The forearm spindle of a robot runs in two taper roller bearings, and something has to push the rear one's inner ring home to set their preload. That inner ring has a 130 mm bore; it may be touched only inside about 150 mm diameter, as rollers and cage lie beyond. Call its end face zero. The spindle, 129.98 mm across, ends at 6 mm. There the flat end of a reducer's carrier, 145.95 mm across, is screwed against it, and this carrier has no bearings of its own, so it must be centred on the spindle. Housing and reducer leave 180 mm across and 20 mm along. Castings and bearings vary a little, so the preload must be adjustable at assembly. Everything runs in oil, and 1,000 are needed a year.

One ring can do both jobs: pass the carrier's clamping force to the bearing, and centre the carrier on the spindle. It is turned from thick-walled C45 tube, which wastes less than a solid round for a bore this large.

For the first 7 mm the bore is 130.05 mm, a close slide over the spindle. Then it steps out to 146 mm for another 6 mm, and the carrier enters there with 0.05 mm of play. Both bores can be turned in one chucking, so they share an axis.

The carrier bears on the step, which lies nominally level with the spindle's end. The ring is faced to the measured gap plus the push that the preload needs; what it has over the gap is how far the bearing is pushed before the carrier meets the spindle. No shims or lock nut are needed. This takes stock: with just 6 mm from its bearing end to the step, the ring would give the bearing no preload where the gap is 6 mm or more. So this length is made 7 mm, with the extra 1 mm at the bearing end, to be faced off at assembly as far as the gap asks. The chamfer in the bore there is 1.5 mm deep, so that 0.5 mm of it is left when the whole 1 mm has gone.

The end toward the bearing is only 148 mm across, straight for the 1 mm of stock, and then widens in a cone to 156 mm, so it stays clear of the cage while leaving 5 mm of wall round the carrier.

The part in build123d (millimetres):

```python
"""Preload ring."""

import math
from typing import NamedTuple
from build123d import *

class Reducer(NamedTuple):
    """A cycloidal reducer: the case's mounting face at z = 0, the carrier's at z = length."""
    d: float
    flange: float
    body: float
    bore: float
    length: float
    carrier: float
    shaft: float
    case_ring: tuple
    carrier_ring: tuple
    kg: float
    label: str
    case_share: float = 0.35  # of its mass

    @property
    def pilot(self):
        return self.bore + 8


def point(axis, at, level):
    """Across x a place is (y, z), across y (x, z), across z (x, y)."""
    return Vector({"x": (level, *at), "y": (at[0], level, at[1]), "z": (*at, level)}[axis])


LEAD = 0.5
PLAY = 0.05
ROLL_REDUCER = Reducer(222, 20, 178, 160, 80, 146, 70, (), (), 14, "hollow cycloidal reducer 222 x 80 without main bearings, 65 to 1, 1200 N m")
SPINDLE_BEARING = (130, 180, 32)
CASE_FLOOR = 93
ROLL_BACK = CASE_FLOOR + ROLL_REDUCER.flange
REAR_BEARING_X = 27
SPINDLE_END = ROLL_BACK - ROLL_REDUCER.length
SPINDLE_D = SPINDLE_BEARING[0]
RING_STEP = SPINDLE_END - REAR_BEARING_X
RING_STOCK = 1  # at the bearing end, faced off at assembly to set the preload; the chamfer there outlasts it
PRELOAD_RING = [(SPINDLE_D + PLAY, -RING_STOCK, -RING_STOCK - LEAD), (148, -RING_STOCK), (148, 0), (156, 4), (156, 12, -LEAD), (ROLL_REDUCER.carrier, 12, -LEAD), (ROLL_REDUCER.carrier, RING_STEP), (SPINDLE_D + PLAY, RING_STEP)]


def corners(outline):
    """Each corner as one point, the two ends of its chamfer, or the three points of its arc."""
    out = []
    for k, (u, v, *size) in enumerate(outline):
        p, r = Vector(u, v), size[0] if size else 0
        a, b = ((Vector(*outline[n % len(outline)][:2]) - p).normalized() for n in (k - 1, k + 1))
        half = math.radians(a.get_angle(b)) / 2
        if r > 0:
            out.append([p + a * (r / math.tan(half)), p + (a + b).normalized() * (r / math.sin(half) - r), p + b * (r / math.tan(half))])
        else:
            out.append([p - a * r, p - b * r] if r else [p])
    return out


def sketch(outline, plane=Plane.XY):
    ends = corners(outline)
    with BuildSketch(plane) as face:
        with BuildLine():
            for corner, following in zip(ends, ends[1:] + ends[:1]):
                if len(corner) > 1:
                    (ThreePointArc if len(corner) == 3 else Line)(*corner)
                Line(corner[-1], following[0])
        make_face()
    return face.sketch


def turned(profile, axis="z", at=(0, 0), mode=Mode.ADD):
    """Revolves a profile about an axis."""
    origin, radial, along = point(axis, at, 0), point(axis, (1, 0), 0), point(axis, (0, 0), 1)
    return revolve(sketch([(d / 2, *rest) for d, *rest in profile], Plane(origin, radial, radial.cross(along))), Axis(origin, along), mode=mode)


with BuildPart() as piece:
    turned(PRELOAD_RING)

result = piece.part
```
